Behind the shoulders of someone in an office chair is a cushion, and it needs a stiff backing. The finished cushion is 520 mm wide and 357 mm tall with rounded corners and a gently arched top. Its foam must wrap round the backing's edge, so the backing has to stay at least 10 mm inside that outline, or a hard edge is felt.

Four M6 screws from behind hold it to the chair's frame, at 80 mm either side of the centre and 90 mm above and below it. They go into tee nuts driven in from the front, with barrels 7.7 mm across and 10.7 mm long. The cloth cover is pulled over and fixed behind with staples whose legs are 8 mm long, about 22 mm in from the cushion's outline.

The sitter can push with 667 N, perhaps all at one side. Dry indoor use, 20,000 a year.

Staples and tee nuts both want wood, so the backing is plywood, routed and drilled. At 12 mm it takes the whole 10.7 mm barrel of a tee nut, and the 8 mm staples do not come through the front.

The outline follows the cushion's, 12 mm inside it all round, which gives the foam its edge. The board is then about 496 × 333 mm, and the staples land 10 mm from its edge.

The worst bending is at a pair of screws when all 667 N acts at one side edge, 168 mm away: 112 N m across the 312 × 12 mm left beside the holes is 15 MPa, modest for plywood. The four holes are 8 mm, an easy fit for the barrels, and lie well inside the edge. The board stays flat; the cushion's shape is left to the foam.

CAD program (FreeCAD, mm):

```python
"""Upper back board."""

import math

import FreeCAD as App
import Part
from FreeCAD import Vector

UPRIGHT_X = 80
HALF = [(0, -179, 3000), (240, -175, 55), (262, 30, 600), (257, 140, 68), (0, 201, 800)]
HOLES = [(x, y) for x in (-UPRIGHT_X, UPRIGHT_X) for y in (-90, 90)]
BOARD_T = 12
TEE_NUT_HOLE = 8
BOARD_IN = 12


def outline(corners):
    """A wire from corners (x, y, radius)."""
    points = [Vector(x, y, 0) for x, y, _ in corners]
    arcs = []
    for i, (_, _, radius) in enumerate(corners):
        point = points[i]
        back = (points[i - 1] - point).normalize()
        ahead = (points[(i + 1) % len(points)] - point).normalize()
        half_angle = back.getAngle(ahead) / 2
        length = radius / math.tan(half_angle)
        middle = (back + ahead).normalize() * (radius / math.sin(half_angle) - radius)
        arcs.append((point + back * length, point + middle, point + ahead * length))
    edges = []
    for i, (start, middle, end) in enumerate(arcs):
        edges.append(Part.Arc(start, middle, end).toShape())
        edges.append(Part.LineSegment(end, arcs[(i + 1) % len(arcs)][0]).toShape())
    return Part.Wire(edges)


def mirrored(half):
    """The outline of which half is the right side."""
    return outline(half + [(-x, y, radius) for x, y, radius in reversed(half) if x])


board = Part.Face(mirrored(HALF)).makeOffset2D(-BOARD_IN).extrude(Vector(0, 0, BOARD_T))
holes = [Part.makeCylinder(TEE_NUT_HOLE / 2, BOARD_T + 2, Vector(x, y, -1)) for x, y in HOLES]
result = board.cut(holes)
Part.show(result)
```
